- Job: the inner side of the fork that holds a rear damper's upper eye on the frame of a small three-wheeled flying car.
- Datum: the rear face of a cross beam, at its top edge. The beam is 60 mm high and 50 mm deep, with a 2 mm wall.
- The eye's centre lies 27 mm behind that face and 15 mm below the top edge. Its bolt is M8.
- The eye's sleeves are 16 mm wide. An 8 mm plate on the frame already stands on their outer side.
- The damper's spring seat, 56 mm across, begins 26 mm from the eye's centre.
- Load: 4.8 kN along the damper at full stroke, shared equally by both sides of the fork. It pushes forward into the beam and about 21 degrees upward.
- Open to road spray.
- 200 a year, two for each vehicle.

Half of the damper's 4.8 kN comes to this side, so it needs little more than a short, deep tab on the beam. I cut it by laser from 5 mm 6061 plate and weld its straight edge to the beam's rear face.

That edge is 50 mm long, and the outline tapers from it to a 15 mm radius round the eye. The top runs level with the beam. At the weld, the push and its offset give about 46 N m on 2,080 mm³, plus 2.25 kN on 250 mm²: together some 31 MPa. The bolt presses on the hole with 2,400 / (8 x 5) = 60 MPa.

The 15 mm nose stays 11 mm short of the spring seat. The 8.2 mm hole is drilled after welding, in line with the outer plate's, because welding would pull two finished holes apart.

The part in build123d (millimetres):

```python
"""The inner side of the fork for the damper's upper eye.
x points to the rear and y up, from the vehicle's origin: the beam's rear face lies at x = 278, its top edge at y = 615.
Of BEAM only the height is used; the beam's depth and wall are those of the brief."""

import math
from build123d import *

sin = lambda degrees: math.sin(math.radians(degrees))
cos = lambda degrees: math.cos(math.radians(degrees))
heading = lambda x, y: math.degrees(math.atan2(y, x))
POST = (30, 30, 1.5)
BEAM = (60, 30, 1.5)
REAR_POST_X = 263
REAR_FACE = REAR_POST_X + POST[0] / 2
MID_Z = 585
EYE_HAT = (8.2, 12, 7.1, 20, 0.9)
CHEEK = 5
REAR_DAMPER_TOP = (305, 600)
UP = (Align.CENTER, Align.CENTER, Align.MIN)
Z = Vector(0, 0, 1)
CUT = Mode.SUBTRACT


def rod(starts, along, d, length, mode=Mode.ADD):
    with Locations(*[Plane(Vector(*p), z_dir=along) for p in starts]):
        Cylinder(d / 2, length, align=UP, mode=mode)


def bore(starts, along, d, depth):
    rod(starts, along, d, depth, CUT)


def wrapped(*circles):
    """Tangents round circles (x, y, r), counter-clockwise; a negative r is a hollow."""
    pairs = list(zip(circles, circles[1:] + circles[:1]))
    normals = [heading(b[0] - a[0], b[1] - a[1]) - math.degrees(math.acos((a[2] - b[2]) / math.dist(a[:2], b[:2]))) for a, b in pairs]
    on = lambda c, angle: (c[0] + c[2] * cos(angle), c[1] + c[2] * sin(angle))
    with BuildSketch() as s:
        with BuildLine():
            for (a, b), before, angle in zip(pairs, normals[-1:] + normals, normals):
                if a[2]:
                    turn = (angle - before) % 360 - 360 * (a[2] < 0)
                    ThreePointArc(on(a, before), on(a, before + turn / 2), on(a, angle))
                Line(on(a, angle), on(b, angle))
        make_face()
    return s.sketch


CHEEK_LOW = MID_Z - 20

with BuildPart() as p:
    extrude(wrapped((REAR_FACE, CHEEK_LOW, 0), (*REAR_DAMPER_TOP, 15), (REAR_FACE, MID_Z + BEAM[0] / 2, 0)), CHEEK)
    bore([(*REAR_DAMPER_TOP, 0)], Z, EYE_HAT[0], CHEEK)

result = p.part
```
